The lowest limb of a six-legged robot hangs on the knee drive and carries a separate foot holder. The datum is the knee axis, with x toward the foot and z outward from the body. Two 20 mm horns, 51.1 mm apart over their faces, each offer four M2 threads on a 14 mm circle. The foot holder is also 51.1 mm wide; on each side it has M2 threads at (60.5, 1.5) and (92.5, 12.3), and its sole is at x = 128. The thigh, 47 mm wide over its screws, folds in from the inner side to 145° from straight, and a cable plug on the drive's nose sweeps 13 mm round the axis, and the bend of its lead 21 mm. The knee can stall at 2 N m, and a stalled hip pushes the foot sideways with 19 N. Used indoors on smooth floors; 3,600 a year.

Two horns on one axis call for two cheeks, and the sideways push calls for something that ties them. A channel open toward the body does both and lets the thigh fold in. It is laser-cut from 1.52 mm 5052-H32 with two folds.

The cheeks stand 51.5 mm apart, 0.4 mm more than horns and foot holder, so fold scatter does not stop assembly; the screws draw up the gap.

The joining face starts 43.5 mm down and 30.2 mm out, which is 53 mm from the knee axis. That keeps it well away from the drive's plug and lead. It slopes 12° inward over 59.5 mm toward the foot.

Four slots of 22 × 4.8 mm lighten each cheek where it is about 35 mm deep. If one cheek takes the whole 2 N m, bending there is about 2000 × 17.3/3940 = 9 MPa. The sideways push bends the cheeks flatwise, and that is the harder load. If one cheek takes all 19 N, in an S between the knee axis and the joining face, the moment is at most about 19 × 43.5/2 = 413 N mm. Beside the last slot, the one nearest the joining face, 10.7 mm of metal is left, with a section modulus of 10.7 × 1.52²/6 = 4.1 mm³, so the stress is at most about 100 MPa. That is under two thirds of the 160 MPa that 5052-H32 bears at the least before it yields. All openings are cut in the flat blank.

CAD program (build123d, mm):

```python
"""Shin. A slotted channel; x runs from the knee to the foot, z outward."""

import math
from build123d import *

THIN = 1.52
M2_HOLE = 2.4
HORN_SPAN = 51.1
HORN_PCD = 14
CENTRE_HOLE = 6.5
HORN = HORN_SPAN / 2
FOLD_PLAY = 0.4
SEAT = FOLD_PLAY / 2  # so far a servo lies off the middle
FORK = HORN + SEAT
SHIN_CREST, SHIN_FACE_L, SHIN_FACE_ANGLE = (43.5, 30.2), 59.5, 12
SHIN_SLOT, SHIN_SLOT_START, SHIN_SLOT_PITCH, SHIN_SLOT_ANGLE = (22, 4.8), (14.4, 3), 8, 16
SHIN_VENTS, SHIN_VENT_START, SHIN_VENT_PITCH, SHIN_VENT_W = (31, 31, 23, 16), 18, 8, 5
STIRRUP_SCREWS = [(60.5, 1.5), (92.5, 12.3)]


def polar(r, degrees, about=(0, 0)):
    return about[0] + r * math.cos(math.radians(degrees)), about[1] + r * math.sin(math.radians(degrees))


def outline(points):
    """A face through corners (x, y) or (x, y, radius)."""
    corners = []
    for k, p in enumerate(points):
        here = Vector(p[:2])
        back, on = ((Vector(q[:2]) - here).normalized() for q in (points[k - 1], points[(k + 1) % len(points)]))
        r, half = p[2] if len(p) > 2 else 0, math.radians(back.get_angle(on)) / 2
        corners.append((here + back * r / math.tan(half), here + (back + on).normalized() * (r / math.sin(half) - r), here + on * r / math.tan(half), r))
    edges = []
    for (start, middle, end, r), following in zip(corners, corners[1:] + corners[:1]):
        if r:
            edges.append(Edge.make_three_point_arc(start, middle, end))
        if (following[0] - end).length > 1e-6:
            edges.append(Edge.make_line(end, following[0]))
    face = Face(Wire(edges))
    return face if face.normal_at().Z > 0 else -face


def folded(points, t, r=None):
    """The section of a folded strip: one of its faces runs through the points, and the metal lies to their left."""
    r, run = r or t, [Vector(p) for p in points]
    left = [Vector(a.Y - b.Y, b.X - a.X).normalized() for a, b in zip(run, run[1:])]
    near, far = [], []
    for p, before, after in zip(run, left[:1] + left, left + left[-1:]):
        turn, q = before.cross(after).Z, p + (before + after) * t / (1 + before.dot(after))
        radii = (0, 0) if abs(turn) < 1e-9 else (r + t, r) if turn > 0 else (r, r + t)
        near.append((p.X, p.Y, radii[0]))
        far.append((q.X, q.Y, radii[1]))
    return outline(near + far[::-1])


def horn_holes(count=4, centre=CENTRE_HOLE):
    """The holes over a servo horn."""
    with BuildSketch() as holes:
        Circle(centre / 2)
        with PolarLocations(HORN_PCD / 2, count):
            Circle(M2_HOLE / 2)
    return holes.sketch


SHIN_FACE = Plane((SHIN_CREST[0], 0, SHIN_CREST[1]), x_dir=(1, 0, 0), z_dir=(0, 0, 1)).rotated((0, SHIN_FACE_ANGLE, 0))

out, chin = FORK + THIN, polar(SHIN_FACE_L, -SHIN_FACE_ANGLE, SHIN_CREST)
inward, outward = -90 - SHIN_FACE_ANGLE, 90 - SHIN_FACE_ANGLE
with BuildPart() as shin:
    section = folded([(out, -70), (out, 0), (-out, 0), (-out, -70)], THIN)
    extrude(SHIN_FACE * (Plane.YZ.offset(-70) * section), 70 + SHIN_FACE_L)
    crest = [polar(2 * THIN + 0.1, inward, SHIN_CREST), polar(1, outward, SHIN_CREST)]  # the fold ends square
    side = [(-19.5, 6, 4), (-9.5, 16.5, 4), *crest, polar(1, outward, chin), (*polar(9.5, inward, chin), 2), (62, -3.2, 5), (51.5, -3.8, 5), (-5.5, -19, 4), (-14.5, -13.5, 4)]
    extrude(Plane.XZ * outline(side), out, both=True, mode=Mode.INTERSECT)
    with BuildSketch(Plane.XZ):
        add(horn_holes())
        with Locations(*(polar(k * SHIN_SLOT_PITCH, SHIN_SLOT_ANGLE, SHIN_SLOT_START) for k in range(4))):
            SlotOverall(*SHIN_SLOT, rotation=90 + SHIN_SLOT_ANGLE)
        add(outline([(42.3, 21, 1.5), (52, 19, 2), (55.7, 5.3, 1.5), (47.7, 1.6, 1.5)]))
        add(outline([(57.3, 17.6, 1.5), (79, 12.4, 1.5), (60, 6.6, 1.5)]))
        with Locations(*STIRRUP_SCREWS, tuple((a + b) / 2 for a, b in zip(*STIRRUP_SCREWS))):
            Circle(M2_HOLE / 2)
    extrude(amount=out, both=True, mode=Mode.SUBTRACT)
    with BuildSketch(SHIN_FACE):
        for k, length in enumerate(SHIN_VENTS):
            with Locations((SHIN_VENT_START + k * SHIN_VENT_PITCH, 0)):
                SlotOverall(length, SHIN_VENT_W, rotation=90)
    extrude(amount=-THIN, mode=Mode.SUBTRACT)

result = shin.part
```
